A latch clamp holds the top ring down on a compactor's mould, one on each side. Design the post that carries the latch. Heights are from the seat plate it stands on, distances from the mould's axis.

The latch's mounting plate is 35 mm wide and spans 241 to 292 mm in height, with its back face 102 mm from the axis. Its four 4.5 mm holes are 12.5 mm either side of the middle, at 248 and 285 mm. The latch pulls up on the post with 3 kN, 10 mm outside that back face.

The ring, 178 mm across, must sink past the post's inner side, and its hooks come down to 312 mm. A rib supports the outer side up to 172 mm.

Wet grit gets everywhere. We need 80 a year.

The latch pulls beside the post, not along it, so bending governs. I saw the post from 35 x 8 mm flat bar in S235, as wide as the latch's plate, and powder coat it with the seat it is welded to.

The pull lies 14 mm from the bar's middle, which gives 42 N m. At the lower pair of screw holes 27 mm of width remain, and the stress is 146 MPa from bending plus 14 MPa from the pull. S235 bears 235 MPa. A 6 mm bar would reach about 260 MPa there and yield.

With its outer face at 102 mm, the inner face stands at 94 mm, 5 mm clear of the ring. The length of 292 mm ends level with the latch's plate, 20 mm below the hooks. Four M4 threads go right through, so the latch needs no nuts on the ring's side.

CAD program (OpenSCAD, mm):

```openscad
// Tall upright. x starts at its inner face, 94 mm from the mould's axis, and points outward; z starts on the seat plate.
//
// BAIL_Z and SEAT_TOP are heights from the floor.

$fn = 96;

SIDES = [-1, 1];
BASE_T = 20;
SEAT_T = 10;
SEAT_TOP = BASE_T + SEAT_T;
UPRIGHT_W = 35;
UPRIGHT_T = 8;
BAIL_Z = 356;
LATCH_TOP = -34;
LATCH_SCREWS = [for (s = SIDES, z = [-41, -78]) [s * 12.5, z]];
LATCH_SCREW_D = 4;
eps = 0.01;

module upright_holes(bail_z) {
    for (p = LATCH_SCREWS)
        translate([-eps, p[0], bail_z + p[1] - SEAT_TOP])
            rotate([0, 90, 0])
                cylinder(d = LATCH_SCREW_D, h = UPRIGHT_T + 2 * eps);
}

difference() {
    translate([0, -UPRIGHT_W / 2, 0])
        cube([UPRIGHT_T, UPRIGHT_W, BAIL_Z + LATCH_TOP - SEAT_TOP]);
    upright_holes(BAIL_Z);
}
```
